Beam along one face of a transformer's lower yoke. It grips the yoke and carries the coils. Datum: mid-length (y), mid-height (z), core-side face (x = 0, outward positive).

- Feet meet it at z = -50, y = ±400.
- Six coil blocks stand at z = 50, x = 20, 93 to each side of y = 0 and ±410. Each presses with 3 kN and has a 12 mm peg.
- Tie plates pull up on 22 mm pins at y = 0 and ±410, z = 0, pressed through 6 mm pads welded on the core side and the wall behind them: 21 kN each at worst, in a lift. M6 screws beside them (±15, z = 30) are tightened from outside.
- M10 studs cross at y = ±517, z = 30 and y = ±530, z = -30, with nuts inside the beam.
- Studs at y = ±205, z = 76 pull 5 kN toward the core.
- Fan arms: M8 from below, y = ±620, x = 25.
- Conduit clip: M4, outer face, y = 625.
- Yearly need: 600.

Feet and blocks fix the height at 100 mm, and the studs at z = 76 try to roll the beam. Each twists it with 5 kN x 76 mm = 380 N·m. A closed 100 x 50 x 5 tube takes that at 380,000 / (2 x 45 x 95 x 5) = 9 MPa, where an open channel would twist far more.

Stock tube is sawn to 1,270 mm and drilled, so 600 a year need no tooling. Only the pin bores are drilled small, and reamed to 22 mm through pad and wall after welding, as the pins press in with 0.03 mm. That length leaves 15 mm beyond the fan arms' bolts.

Bending is mild: 3 kN x 93 mm over 32,700 mm³ gives 9 MPa. The pin bores decide the steel. Mean bearing over wall and pad is 21,000 / (22 x 11) = 87 MPa, but the pins tip, and I estimate a peak of 275 MPa, still to be tested. That is too much for S235, so it is S355.

Holes of 25 and 20 in the outer wall face the stud nuts and M6 screws. They pass the washers (20 and 17) and a deep socket. The blocks' pegs drop into 12.5 mm holes.

The model, in FreeCAD:

```python
"""Lower clamp, built about the middle of its section: the core-side face, the brief's x = 0, lies at x = -25 here."""

import FreeCAD as App
import Part
from FreeCAD import Vector

PITCH = 410
LIMBS_Y = (-PITCH, 0, PITCH)
PIN_HOLE = 22
TIE_SCREW = 6
TIE_SCREW_Y = 15
TIE_SCREW_DZ = 30
TUBE_W, TUBE_H, TUBE_T, TUBE_R, TUBE_L = 50, 100, 5, 7.5, 1270
CLAMP_X = 185
STUD_D = 10
STUDS_AT = [(s * y, dz) for s in (-1, 1) for y, dz in ((517, 30), (530, -30))]  # along the clamp, above its middle
SPANNER_HOLE, SOCKET_HOLE = 25, 20  # let deep sockets reach the nuts and the tie screws inside the tubes
ARC_X = 87
BLOCK_X = 180
BLOCK_DY = BLOCK_X - ARC_X
PEG_HOLE = 12.5
ARM_BOLT_Y = 620
RISER_Y = -625
CLEARANCE = {4: 4.5, 5: 5.5, 6: 6.6, 8: 9, 10: 11, 12: 13.5, 16: 17.5}
SIDES = (-1, 1)

BLOCK_YS = [y + s * BLOCK_DY for y in LIMBS_Y for s in SIDES]


def tie_holes(dz):
    places = [(y + s * TIE_SCREW_Y, dz) for y in LIMBS_Y for s in SIDES]
    return [("pad", PIN_HOLE, [(y, 0) for y in LIMBS_Y]), ("pad", CLEARANCE[TIE_SCREW], places), ("outer", SOCKET_HOLE, places)]


CLAMP_HOLES = [("inner", CLEARANCE[STUD_D], STUDS_AT),
               ("outer", SPANNER_HOLE, STUDS_AT)]
LOWER_CLAMP_HOLES = [*CLAMP_HOLES, *tie_holes(TIE_SCREW_DZ),
                     ("top", PEG_HOLE, [(y, BLOCK_X - CLAMP_X) for y in BLOCK_YS]),
                     ("bottom", CLEARANCE[8], [(s * ARM_BOLT_Y, 0) for s in SIDES]),
                     ("outer", CLEARANCE[4], [(-RISER_Y, 0)])]
CLAMP_WALLS = {"Lower clamp": (1, LOWER_CLAMP_HOLES, [])}  # side of the core, plain holes, tapped holes


def wall_holes(side, rows):
    """Each hole's diameter, its place on the tube's outside, and the way that wall looks."""
    walls = {"top": (0, 1), "bottom": (0, -1), "outer": (side, 0), "inner": (-side, 0), "pad": (-side, 0)}
    for wall, d, places in rows:
        nx, nz = walls[wall]
        for y, off in places:
            yield d, Vector(side * off, y, nz * TUBE_H / 2) if nz else Vector(nx * TUBE_W / 2, y, off), Vector(nx, 0, nz)


def rounded_bar(w, h, r):
    """A bar along y, centred on the origin, with its long edges rounded."""
    bar = Part.makeBox(w, TUBE_L, h, Vector(-w / 2, -TUBE_L / 2, -h / 2))
    return bar.makeFillet(r, [e for e in bar.Edges if e.BoundBox.YLength > TUBE_L / 2])


def clamp_tube(side, holes, taps):
    tube = rounded_bar(TUBE_W, TUBE_H, TUBE_R).cut(
        rounded_bar(TUBE_W - 2 * TUBE_T, TUBE_H - 2 * TUBE_T, TUBE_R - TUBE_T))
    return tube.cut([Part.makeCylinder(d / 2, TUBE_R, at, outward * -1)
                     for d, at, outward in wall_holes(side, holes + taps)])


result = clamp_tube(*CLAMP_WALLS["Lower clamp"])
Part.show(result)
```
